- Middle stage of a telescopic phone holder: it slides 50 mm out of a fixed channel, and an arm slides 43 mm out of it.
- Datum in mm: x = 0 middle, +y the way out, z = 0 the transmitter's seam; all stages home.
- Channel: 25.2 wide, floor at z = −4.2, hold-down ribs over its sides at z = 3.2. A floor window, 16.4 wide, runs from y = −26.8 to 25.6 and can stop this part both ways.
- Spring peg on the channel: 2.2 across at (0, −29.4).
- Arm: 21.6 wide from z = −2.6 to shoulders at z = 1.6, then 18.8 wide up to z = 3. Its head's rear face is at y = 28.8. A screw head, 3.2 across, hangs under it at (4.6, −21.5), down to z = −4.
- A 250 g phone lies on the drawn holder; the tail then lifts with 6 N.
- 30,000 a year.

Two slides meet in this part, and it has only 7 mm of height. I make it a shallow ABS trough, 24.8 mm wide and 60.4 mm long, with a 1.2 mm floor and 1.4 mm walls. That leaves 0.2 mm a side in the channel and round the arm.

Six lips, each 16 mm long, reach over the arm's shoulders and keep it down. They would be undercuts, so the floor has a window under each one. Blades of the mould's core rise through these windows, and no side cores are needed.

The stops are part of the shape:

- A bar under the floor, 15.6 × 2.4 mm, runs in the channel's window and ends the 50 mm stroke.
- A slot in the floor passes the arm's screw head. Its front end, at y = 23.1, stops the head after 43 mm.
- The arm's head closes against the rail's front end.

A notch at the tail clears the spring peg.

CAD program (FreeCAD, mm):

```python
"""Clip rail. The middle stage of the phone holder"""

import math

import FreeCAD as App
import Part
from FreeCAD import Vector

CORE_DRAFT = 0.5  # degrees, on the side walls and the windows under the lips
CLIP_W = 28
CLIP_TOP = 17.5
CLIP_PIN_Y = 26.5
CLIP_PIN_Z = 15.2
CLIP_BAR_Y = CLIP_PIN_Y + CLIP_TOP - CLIP_PIN_Z
CLIP_WALL = 1.4
CLIP_PLAY = 0.2
CLIP_TAIL = -31.6
BED_Z, ARM_SHOULDER, ARM_LOW = 3, 1.6, -2.6  # the phone lies on the bed
RAIL_FLOOR, RAIL_FLOOR_T = ARM_LOW - CLIP_PLAY, 1.2
BASE_FLOOR = RAIL_FLOOR - RAIL_FLOOR_T - CLIP_PLAY
RAIL_W = CLIP_W - 2 * (CLIP_WALL + CLIP_PLAY)
JAW_TRAVEL = 43
RAIL_LIP_L, RAIL_TIE = 16, 3
RAIL_STOP, RAIL_STOP_Y = (15.6, 2.4), -25.6  # a bar under the rail, which runs in the base's window
STOP_SCREW, STOP_HEAD_D = (4.6, -21.5), 3.2  # its head runs in the slot in the rail's floor
ANCHOR_Y = -29.4
ANCHOR_D = 2.2


def drafted_block(x, y, width, length, z_low, z_high, low_grow=0, high_grow=0):
    """A block centred on x and y, with its low and high outlines offset outwards."""
    outlines = []
    for z, grow in ((z_low, low_grow), (z_high, high_grow)):
        dx, dy = width / 2 + grow, length / 2 + grow
        corners = [
            Vector(x - dx, y - dy, z),
            Vector(x + dx, y - dy, z),
            Vector(x + dx, y + dy, z),
            Vector(x - dx, y + dy, z),
        ]
        outlines.append(Part.makePolygon(corners + corners[:1]))
    return Part.makeLoft(outlines, True, True)


def rail_windows():
    """The room under the rail's lips, which goes through its floor."""
    top = ARM_SHOULDER + CLIP_PLAY
    depth = ARM_SHOULDER - BASE_FLOOR
    grow = depth * math.tan(math.radians(CORE_DRAFT))
    x = (RAIL_W - 3 * CLIP_WALL) / 2
    return [
        drafted_block(s * x, mid_y + i * (RAIL_LIP_L + RAIL_TIE), CLIP_WALL + 0.2, RAIL_LIP_L + 0.2,
                      top - depth, top, low_grow=grow)
        for s in (-1, 1)
        for i in (-1, 0, 1)
    ]


length, wall_x = CLIP_BAR_Y - CLIP_TAIL, (RAIL_W - CLIP_WALL) / 2
mid_y = CLIP_TAIL + length / 2
floor_z = RAIL_FLOOR - RAIL_FLOOR_T

rail = Part.makeBox(RAIL_W, length, RAIL_FLOOR_T, Vector(-RAIL_W / 2, CLIP_TAIL, floor_z))
anchor_w = ANCHOR_D + 1
anchor_l = ANCHOR_Y + ANCHOR_D / 2 + 0.3 - CLIP_TAIL
anchor_gap = Part.makeBox(anchor_w, anchor_l, RAIL_FLOOR_T, Vector(-anchor_w / 2, CLIP_TAIL, floor_z))
slot_w = 2 * STOP_SCREW[0] + STOP_HEAD_D + 1
slot_l = JAW_TRAVEL + STOP_HEAD_D + 0.4
slot_end = STOP_SCREW[1] + JAW_TRAVEL + STOP_HEAD_D / 2  # its front end stops the arm
slot = Part.makeBox(slot_w, slot_l, RAIL_FLOOR_T, Vector(-slot_w / 2, slot_end - slot_l, floor_z))
rail = rail.cut([anchor_gap, slot])

wall_draft = (BED_Z - RAIL_FLOOR) * math.tan(math.radians(CORE_DRAFT))
walls = [
    drafted_block(s * wall_x, mid_y, CLIP_WALL, length, RAIL_FLOOR, BED_Z, high_grow=-wall_draft)
    for s in (-1, 1)
]

# lips over the arm's shoulders
lip_w, lip_h = 1.5 * CLIP_WALL, BED_Z - ARM_SHOULDER - CLIP_PLAY
lip_x = wall_x - lip_w / 2
lips = [
    Part.makeBox(lip_w, RAIL_LIP_L, lip_h,
                 Vector(s * lip_x - lip_w / 2, mid_y + i * (RAIL_LIP_L + RAIL_TIE) - RAIL_LIP_L / 2, BED_Z - lip_h))
    for s in (-1, 1)
    for i in (-1, 0, 1)
]
rail = rail.multiFuse(walls + lips).removeSplitter()
rail = rail.cut(rail_windows())

stop = Part.makeBox(RAIL_STOP[0], RAIL_STOP[1], CLIP_WALL,
                    Vector(-RAIL_STOP[0] / 2, RAIL_STOP_Y - RAIL_STOP[1] / 2, floor_z - CLIP_WALL))
rail = rail.fuse(stop).removeSplitter()

result = rail
Part.show(result)
```
